A technician pulls a power supply module out of a rack with one or two fingers, against up to 80 N. Please design the folding pull.

It turns on two steel ears that stand forward from the front panel. They are 1 mm thick, with their middle planes 33.4 mm apart, and have 2.1 mm holes on one axis, 11 mm in front of the panel. Each ear's tip has a 2.3 mm radius about the hole. The ear widens to 5.7 mm at 4 mm from the hole, and to 9.5 mm near the panel.

Fan screw heads stand 2.3 mm off the panel behind it. The opening should be at least 25 mm wide, and the pull should reach no more than 15 mm beyond the axis. It folds a quarter turn up or down, stops there, and stays at any angle without rattling in the fan's vibration. Warm exhaust air, up to 70 °C, blows over it. We need 100,000 a year.

PA6-GF30 is stiff enough for a slim bar and bears the warm air. Injection moulding suits the number, with 0.7 degrees of draft from the mid-plane and side pins for the pivot holes.

The bar is 3.6 x 8 mm. With 80 N at its middle it sees 80 × 33.4 / 4 / 17.3 = 39 MPa. The opening is 29.4 mm wide, and the bar reaches 9.3 mm beyond the axis.

Each 4 mm arm ends in a fork round its ear, so the rivet is held on both sides and doesn't tilt. The eyes carry 40 N each. Beside the slot, 2.7 mm of each arm bears on the 2 mm rivet, at 40 / (2 × 2.7) = 7.4 MPa. The fork's slot is 1.3 mm wide: 1 mm for the ear and 0.3 mm for a wave washer, whose pressure holds the handle at any angle.

The slot's floor lies 2.7 mm from the axis. It clears the ear's 2.3 mm tip, then meets the wider part of the ear after a quarter turn either way. The outer holes are countersunk, so the rivet heads lie flush.

The part in CadQuery (millimetres):

```python
"""Handle. Its origin is the middle of the pivot axis."""

import cadquery as cq

SINK_CONE = 120
PANEL_T = 1
EAR_SPAN = 33.4
PIN_HOLE = 2.1
PIN_HEAD = 3.5
WAVE_H = 0.3
HANDLE_REACH, BAR_T, BAR_H = 9.3, 3.6, 8
ARM_T, ARM_R, HANDLE_CORNER = 4, 2.6, 3


def rect(u, v):
    """A rectangle between two values of each of the sketch's axes."""
    return cq.Sketch().push([(sum(u) / 2, sum(v) / 2)]).rect(u[1] - u[0], v[1] - v[0]).reset()


half = (EAR_SPAN + ARM_T) / 2

window = rect((BAR_T - HANDLE_REACH, 10), (ARM_T - half, half - ARM_T)).vertices().fillet(0.8).reset()
plan = (
    rect((-HANDLE_REACH, ARM_R + 1), (-half, half))
    .vertices("<X")
    .fillet(HANDLE_CORNER)
    .reset()
    .face(window, mode="s")
)

# side view, running past the bar at the front and wider than the handle
side_view = (
    cq.Workplane("XZ")
    .moveTo(0, ARM_R)
    .lineTo(BAR_T - HANDLE_REACH, BAR_H / 2)
    .lineTo(-HANDLE_REACH - 1, BAR_H / 2)
    .lineTo(-HANDLE_REACH - 1, -BAR_H / 2)
    .lineTo(BAR_T - HANDLE_REACH, -BAR_H / 2)
    .lineTo(0, -ARM_R)
    .threePointArc((ARM_R, 0), (0, ARM_R))
    .close()
    .extrude(half + 1, both=True)
)

# slots for the ears
slots = (
    cq.Workplane("XY")
    .rarray(1, EAR_SPAN - WAVE_H, 1, 2)
    .box(2 * ARM_R + 0.2, PANEL_T + WAVE_H, BAR_H)
)

handle = (
    cq.Workplane("XY")
    .placeSketch(plan)
    .extrude(BAR_H, taper=0.7)
    .mirror("XY", union=True)
    .intersect(side_view)
    .cut(slots)
)

# countersunk pin holes, from the outside of each arm
for plane, y in (("XZ", -half), ("ZX", half)):
    handle = (
        handle.copyWorkplane(cq.Workplane(plane, origin=(0, y, 0)))
        .pushPoints([(0, 0)])
        .cskHole(PIN_HOLE, PIN_HEAD, SINK_CONE, depth=ARM_T + 1)
    )

result = handle
```
